Spring-loaded levers snap the contacts of a hand-operated changeover switch open and closed. This pin is the pivot of one lever.

- It spans two parallel steel plates, each 2.5 mm thick, with inner faces 24 mm apart. It turns in a 4.2 mm hole in each.
- The lever is 2.5 mm thick and has a 5 mm hole. It must stay midway between the plates, square to the pin, and turn with it.
- The lever's spring presses on the pin with 111 N at the ends of the swing and 269 N at dead centre. The swing is 32 degrees.
- A drive ring turns 0.2 mm behind the rear plate, so the pin's ends must not stand out.

It runs greased, indoors, at -5 to +40 °C, for 1,000 changeovers in 20 years. We need 40,000 a year.

The pin has to hold a thin lever upright in the middle of a 24 mm gap and turn easily at both ends. At 40,000 a year a stepped pin is cold headed, here in C10C, and zinc plated.

The lever is pressed on from the front. The front length is 4.9 mm thick and passes freely through the 5 mm hole. A 2.5 mm long knurl of 5.08 mm then grips the lever, and a 6 mm shoulder stops it at mid-height. Lever and pin turn as one, so the movement is in the plates' holes.

The ends are 4 mm trunnions, each 2.3 mm long. Their shoulders are 23.8 mm apart, which leaves 0.1 mm at each plate, and the pin can slide that 0.1 mm. Trunnions of 2.6 mm would finish level with the plates' outer faces while the pin stands midway, but after that slide the rear tip would stand out 0.1 mm toward the drive ring, which is not allowed. At 2.3 mm the tips are 0.3 mm inside the outer faces midway, and stay at least 0.2 mm inside when the pin slides.

At dead centre each trunnion carries 135 N. Beside the lever, 12 mm from the plate's middle, this bends the 4.9 mm length to about 140 N/mm².

The model, in build123d:

```python
"""Lever pin."""

from build123d import *

PIN_D = 5
FLANGE_T = 2.5
PILLAR_H = 24
LEVER_T = 2.5
TRUNNION_D = 4
KNURL = 0.08


def pin_profile(z, *steps):
    """The half section of a pin that starts at z, from its steps (diameter, length); both ends have a lead."""
    profile, lead = [], 0.4
    for d, length in steps:
        profile += [(d / 2, z), (d / 2, z + length)]
        z += length
    (r0, z0), *middle, (r1, z1) = profile
    return [(0, z0), (r0 - lead, z0), (r0, z0 + lead), *middle, (r1, z1 - lead), (r1 - lead, z1), (0, z1)]


LEVER_ARM = (PILLAR_H - LEVER_T) / 2 - 0.1
TRUNNION_L = FLANGE_T - 0.2  # the tips stay inside the plates' outer faces when the pin slides
LEVER_PIN_PROFILE = pin_profile(0.1 - PILLAR_H / 2 - TRUNNION_L, (TRUNNION_D, TRUNNION_L), (PIN_D + 1, LEVER_ARM), (PIN_D + KNURL, LEVER_T), (PIN_D - 0.1, LEVER_ARM),
                                (TRUNNION_D, TRUNNION_L))  # the lever sits on a knurl
profile = LEVER_PIN_PROFILE

with BuildPart(mode=Mode.PRIVATE) as piece:
    with BuildSketch(Plane.XZ):
        Polygon(*profile, align=None)
    revolve(axis=Axis.Z)

result = piece.part
```
